The robot's nose needs a guard plate on its right half, in front of the tracks and beside the lamps. Right is negative x; y runs rearward, z up from the floor.

- Above: a sloping deck, to be welded on. Its front rim runs from (0, -774, 563) to (-528, -658, 593).
- Outside: the fender's inner face at x = -528.2. Its front edge passes y, z of (-658, 593), (-686, 549) and (-674, 428), and should cover the plate's end.
- Middle: a matching plate from the left side, met at x = 0.
- Behind: a lamp 52 mm across at x = -203, z = 429, and a camera 76 mm across at x = 0, z = 433. Both need a free view forward.
- An amber reflector, bonded from behind, shows through an opening with x, z corners (-455, 501), (-455, 458), (-315, 438) and (-347, 477).

It meets flame, spray and knocks from debris. Yearly need: 30.

The fender's edge gives the profile at the outer end: a short upper face that leans back to the deck, and a longer, nearly upright lower one. I carry both inward parallel to the deck's rim, which sweeps forward by 12 degrees. Each face then stays flat, and a single fold joins them.

That suits 2 mm stainless 304, laser-cut and folded. The fold stiffens the plate against knocks, and no press tool is needed for 30 a year.

The lower edge is cut up in steps toward the middle. Beside the lamp it stays nearly 12 mm clear of the rim, and above the camera it rises to z = 532. A strip 31 mm high remains at x = 0, enough to weld to the deck and to the other half.

All corners of this cut-out are rounded at 8 to 14 mm. The lowest one, at x = -266 and z = 374, has 10 mm: it points down beside the lamp, where a sharp 106 degree corner of 2 mm steel could cut a hand. The reflector's opening is cut in the flat lower face, so the glass can be flat too.

The part in OpenSCAD (millimetres):

```openscad
// Right fascia.

$fn = 96;

BODY_SKIN = 2;
BODY_HALF = 528;
KNEE_Z = 619;
DECK_REAR = -558;
DECK_CORNER = -658;
DECK_TIP = -774;
DECK_FALL = 0.26;
FASCIA_KNEE = [-686, 549];
FASCIA_FOOT = [-674, 428];
FASCIA_NOTCH = [[97, 532], [131, 476], [227, 470], [266, 374], [354, 383], [368, 409]];  // across and height
NOTCH_KNEE_X = 104;
NOTCH_RADII = [8, 14, 14, 10, 10, 10];
MARKER = [[455, 501], [455, 458], [315, 438], [347, 477]];
eps = 0.01;

function unit(v) = v / norm(v);

// The y of a line of two (y, z) points at the height z.
function along(line, z) =
    line[0][0] + (line[1][0] - line[0][0]) * (z - line[0][1]) / (line[1][1] - line[0][1]);

// A point of the front deck, which falls toward the nose.
function deck(x, y) = [x, y, KNEE_Z + (y - DECK_REAR) * DECK_FALL];

rim = deck(0, DECK_TIP) - deck(BODY_HALF, DECK_CORNER);

// A point of the fascia's face that runs from its knee to that edge; the fascia sweeps back parallel to the deck's rim.
function fascia(x, z, edge) =
    let (swept = rim * (1 - x / BODY_HALF))
    [x, along([FASCIA_KNEE, edge], z - swept[2]) + swept[1], z];

DECK_EDGE = [DECK_CORNER, deck(BODY_HALF, DECK_CORNER)[2]];

// Directions: along the knee toward the nose, from the knee into each facet, and inward from each facet
knee_z = FASCIA_KNEE[1] + rim[2] * (1 - NOTCH_KNEE_X / BODY_HALF);
knee = [fascia(BODY_HALF, FASCIA_KNEE[1], FASCIA_FOOT), fascia(NOTCH_KNEE_X, knee_z, FASCIA_FOOT)];
way = unit(rim);
function into(p) = let (v = p - knee[0]) unit(v - way * (v * way));
down = into([BODY_HALF, FASCIA_FOOT[0], FASCIA_FOOT[1]]);
up = into(deck(BODY_HALF, DECK_CORNER));
lower_normal = cross(down, way);
upper_normal = cross(way, up);
deck_normal = unit([0, DECK_FALL, -1]);
turn = acos(lower_normal * upper_normal);

// How far a facet stands back from a fold, and from a corner weld with a neighbour
fold_back = 2 * BODY_SKIN * tan(turn / 2);
function weld_back(normal) = BODY_SKIN * tan(acos(upper_normal * normal) / 2);

// Points of a facet in its own plane, x along the knee and y away from it.
function flat(points, side) = [for (p = points) [(p - knee[0]) * way, (p - knee[0]) * side]];

// Counterclockwise outline with each edge moved inward by its own distance.
function set_back(points, backs) =
    let (n = len(points))
    [for (i = [0 : n - 1])
        let (
            j = (i + n - 1) % n,
            a = unit(points[i] - points[j]),
            b = unit(points[(i + 1) % n] - points[i])
        )
        points[i] + (b * backs[j] - a * backs[i]) / cross(a, b)];

// Outline with each corner rounded to its own radius.
function rounded(points, radii) =
    let (n = len(points))
    [for (i = [0 : n - 1])
        let (
            p = points[i],
            r = radii[i],
            a = unit(points[(i + n - 1) % n] - p),
            b = unit(points[(i + 1) % n] - p),
            half = acos(a * b) / 2,
            centre = p + unit(a + b) * r / sin(half),
            start = p + a * r / tan(half) - centre,
            sweep = (180 - 2 * half) * sign(cross(-a, b)),
            steps = ceil($fn * abs(sweep) / 360)
        )
        each r == 0 ? [p] : [for (k = [0 : steps])
            let (angle = atan2(start[1], start[0]) + sweep * k / steps)
            centre + r * [cos(angle), sin(angle)]]];

lower = set_back(
    flat(concat(
        knee,
        [for (i = [1 : 5]) fascia(FASCIA_NOTCH[i][0], FASCIA_NOTCH[i][1], FASCIA_FOOT)],
        [[BODY_HALF, FASCIA_FOOT[0], FASCIA_FOOT[1]]]
    ), down),
    [fold_back, 0, 0, 0, 0, 0, 0, 0]
);
upper = set_back(
    flat(concat(
        knee,
        [for (x = [FASCIA_NOTCH[0][0], 0]) fascia(x, FASCIA_NOTCH[0][1], DECK_EDGE)],
        [deck(0, DECK_TIP), deck(BODY_HALF, DECK_CORNER)]
    ), up),
    [fold_back, 0, 0,
     weld_back([-upper_normal[0], upper_normal[1], upper_normal[2]]),
     weld_back(deck_normal), 0]
);

module lower_plate() {
    linear_extrude(BODY_SKIN)
        difference() {
            polygon(rounded(lower, concat([0, 0], [for (i = [1 : 5]) NOTCH_RADII[i]], [0])));
            polygon(flat([for (m = MARKER) fascia(m[0], m[1], FASCIA_FOOT)], down));
        }
}

module upper_plate() {
    linear_extrude(BODY_SKIN)
        polygon(rounded(upper, [0, 0, NOTCH_RADII[0], 0, 0, 0]));
}

// Bend with an inside radius of the sheet's thickness, running a little into both plates.
module bend() {
    start = max(lower[0][0], upper[0][0]);
    end = min(lower[1][0], upper[1][0]);
    steps = ceil($fn * turn / 360);
    function at(r, a, ahead = 0) =
        [fold_back, 2 * BODY_SKIN] + r * [-sin(a), -cos(a)] + ahead * [-cos(a), sin(a)];

    translate([start, 0, 0])
        rotate([90, 0, 90])
            linear_extrude(end - start)
                polygon(concat(
                    [at(2 * BODY_SKIN, 0, -eps)],
                    [for (i = [0 : steps]) at(2 * BODY_SKIN, turn * i / steps)],
                    [at(2 * BODY_SKIN, turn, eps), at(BODY_SKIN, turn, eps)],
                    [for (i = [0 : steps]) at(BODY_SKIN, turn * (1 - i / steps))],
                    [at(BODY_SKIN, 0, -eps)]
                ));
}

module fascia_half() {
    multmatrix([for (i = [0 : 2]) [way[i], up[i], upper_normal[i], knee[0][i]]])
        union() {
            upper_plate();
            bend();
            rotate([-turn, 0, 0])
                mirror([0, 1, 0])
                    lower_plate();
        }
}

mirror([1, 0, 0])
    fascia_half();
```
